- Job: the live contact at the tip of an E27 bulb cap, pressed by the holder's spring tongue.
- Datum: the flat seat in the plastic insulator that carries it, on the axis.
- Insulator: a 3.96 mm bore runs 5 mm up from the seat. Round the seat is a recess 9.2 mm across; its rim reaches 0.6 mm below the seat, and the contact must stand proud of that.
- Standard: 9 to 10 mm across.
- A resistor's lead, 0.5 mm thick and left long, comes down the axis from above. The contact is pushed on over it as the last piece, with no view inside, and the lead is soldered at the tip.
- Load: 120 N upwards on the face. It must hold in the bore without glue.
- Indoors, 230 V, repeated screwing in and out.
- 500,000 a year.

A headed rivet shape suits the bore and the volume. Brass C260 wire is cold headed in two blows, pierced, knurled on the shank and nickel plated against wear and tarnish. The 9 mm head is 2.25 times the 4 mm shank, which two blows can form. As 9 mm is also the standard's lower limit, the tolerance must be plus only.

The head is 1.2 mm thick, so it stands 0.6 mm proud of the insulator's rim. Its edge slopes back from a 4.5 mm flat, so the tongue can ride onto it. Its seat spreads 120 N over 51 mm², or 2.4 MPa on the plastic.

The shank is 0.04 mm larger than the bore and has a tapered end to start it. It is hollow, 2.4 mm inside, and ends in a funnel that leads the unseen wire to a 0.7 mm hole in the 0.6 mm web, where it is soldered.

The model, in CadQuery:

```python
"""Centre contact. z = 0 is its outer face, and z points up into the cap; the insulator's seat is at z = 1.2."""

import cadquery as cq

NOSE_Z = 0.6
CONTACT_D, HEAD_H = 9, 1.2  # contact plate of the E27 cap
SHANK_D, SHANK_BORE, SHANK_TOP, WEB, LEAD_IN = 4, 2.4, 5.8, 0.6, 0.3
LEAD_HOLE = 0.7


def contact_profile():
    """Flat head with a bevelled edge, and a hollow shank with a lead-in; the hollow ends in a funnel for the resistor's lead."""
    head, shank, bore, lead = CONTACT_D / 2, SHANK_D / 2, SHANK_BORE / 2, LEAD_HOLE / 2
    return [(lead, 0), (head / 2, 0), (head, NOSE_Z), (head, HEAD_H), (shank, HEAD_H), (shank, SHANK_TOP - 2 * LEAD_IN), (shank - LEAD_IN, SHANK_TOP),
            (bore, SHANK_TOP), (bore, WEB + bore), (lead, WEB)]


contact = cq.Workplane("XZ").polyline(contact_profile()).close().revolve(360, (0, 0, 0), (0, 1, 0))

result = contact
```
